- Fixed block on a robot's shoulder housing; it catches the upper arm if it leans too far forward.
- Datum: the middle of its machined seat. "Up" runs along the seat, "out" away from it.
- Seat: a shoulder of the casting, 8 mm high, crosses 27 mm below the datum. M10 threads, 26 mm deep, lie 5 mm above and 15 mm below it.
- It carries a rubber buffer, 56 × 26 × 15 mm, on its upper end, held by two M4 screws 30 mm apart. The buffer's face must stand 42 mm above the datum.
- The arm's striking lug sweeps past from 13 to 114 mm out.
- The arm's round hub turns 19 mm to one side of the centreline.
- Load: 29 kN downward with the drive stalled, centred about 40 mm out.
- 400 a year, indoors.

The blow pushes the block down along its seat. Its lower end bears on the casting's shoulder, so the screws only have to stop it from tipping: 29 kN × 36 mm = 1.0 kN m. Two M10 screws at an assumed 45 kN, 32 and 12 mm from the lower edge, hold 45 × 44 = 2.0 kN m.

I mill it from C45 flat bar, 54 × 32 mm and 67 mm out from the seat. The 54 mm runs from the shoulder to the buffer's back, the 32 mm leaves 3 mm to the turning hub, and the 67 mm puts nearly the whole buffer opposite the lug, from 11 to 67 mm out.

The screw holes sit toward the lower end, which leaves solid metal for the buffer's two blind M4 threads. Counterbores 12 mm deep sink the M10 heads 2 mm below the outer face.

The model, in FreeCAD:

```python
"""J2 stop."""

import FreeCAD as App
import Part
from FreeCAD import Vector

METRIC = {4: {"pitch": 0.7, "core": 3.3}, 10: {"clear": 11, "head": 16}}

LONG_BUFFER = {"long": 56, "screws": [(15, 0), (-15, 0)]}
FRONT_STOP_LONG = 67
STOP_BLOCK, STOP_SCREWS = (54, 32), [(5, 0), (-15, 0)]  # the buffer is on the +x end
BLOCK_R, STOP_SINK = 3, 12
OVER = 1  # how far the cutting bodies stand out of the block


def tapped(spot, out, d, depth):
    """The body of a blind tapped hole: the thread, and the drill that goes ahead of the tap."""
    core = METRIC[d]["core"]
    deep = depth + 3 * METRIC[d]["pitch"]
    into = out * -1
    thread = Part.makeCylinder(d / 2, depth + OVER, spot + out * OVER, into)
    drill = Part.makeCylinder(core / 2, deep, spot, into)
    tip = Part.makeCone(core / 2, 0, 0.182 * core, spot + into * deep, into)
    return thread.fuse([drill, tip]).removeSplitter()


# A block on two sunk screws, with a buffer on one end; the other end bears on a shoulder of the casting.
long, wide = STOP_BLOCK
high = FRONT_STOP_LONG
block = Part.makeBox(long, wide, high, Vector(-long / 2, -wide / 2, 0))
corners = [e for e in block.Edges if e.BoundBox.ZLength > high / 2]
block = block.makeFillet(BLOCK_R, corners)

cuts = []

# screws and counterbores
for x, y in STOP_SCREWS:
    cuts.append(Part.makeCylinder(METRIC[10]["clear"] / 2, high, Vector(x, y, -OVER)))
    cuts.append(Part.makeCylinder((METRIC[10]["head"] + 1) / 2, STOP_SINK + OVER, Vector(x, y, high - STOP_SINK)))

# buffer
level = FRONT_STOP_LONG - LONG_BUFFER["long"] / 2
for u, v in LONG_BUFFER["screws"]:
    cuts.append(tapped(Vector(long / 2, v, level - u), Vector(1, 0, 0), 4, 9.5))

result = block.cut(cuts).removeSplitter()
Part.show(result)
```
